- Non-return flap over an outlet port of a vacuum pump. It opens 57 times a second (1,720 rpm, two vanes) and must close by itself.
- Datum: centre of the port, 9 mm wide, in a flat iron face.
- Two M4 threads lie in line, 33 and 42 from the port.
- A rigid stop lies on the flap. It holds it flat as far as 26 from the port, then rises at 5° and allows 2.27 of lift over the port.
- Room on the face: 48 from the port on the threads' side, 11 on the other, 9 to each side of the centre line.
- Lies in mineral oil up to 90 °C, with water and solvent vapour.
- 4,800 a year.

The flap is valve and spring in one, so it is a flat strip of 301 spring steel, which also stands the water in the oil. It is laser-cut, 54 × 16, with corners of 4 and two 4.5 holes for the screws.

Thickness is the main choice. At 0.3 and a free lever of 26, the stiffness at the port is 1.2 N/mm. Full lift takes 2.7 N, or 0.42 bar over the port. Strip of 0.5 would be 4.6 times as stiff and need almost 2 bar for the same lift.

As the flap reaches the stop, the bending stress where it is clamped is 3 × 193,000 × 0.3 × 2.27 / (2 × 26²) = 290 MPa, well within what hard spring strip bears.

The width covers the port by 3.5 at each side, and the tip goes 2.5 past it, so oil can seal the overlap.

The model, in build123d:

```python
"""Reed. The origin is the middle of its clamped end, on the iron face; the port's centre lies at x = 47."""

from build123d import *

CLEAR = {3: 3.4, 4: 4.5, 5: 5.5, 6: 6.6, 8: 9}
REED_L = 54
REED_W = 16
REED_T = 0.3
REED_HOLES = (5, 14)
CUT = Mode.SUBTRACT


def reed_blank(length=REED_L):
    with BuildSketch() as sketch:
        with Locations((length / 2, 0)):
            RectangleRounded(length, REED_W, 4)
        with Locations(*[(s, 0) for s in REED_HOLES]):
            Circle(CLEAR[4] / 2, mode=CUT)
    return sketch.sketch


with BuildPart() as part:
    extrude(reed_blank(), REED_T)

result = part.part
```
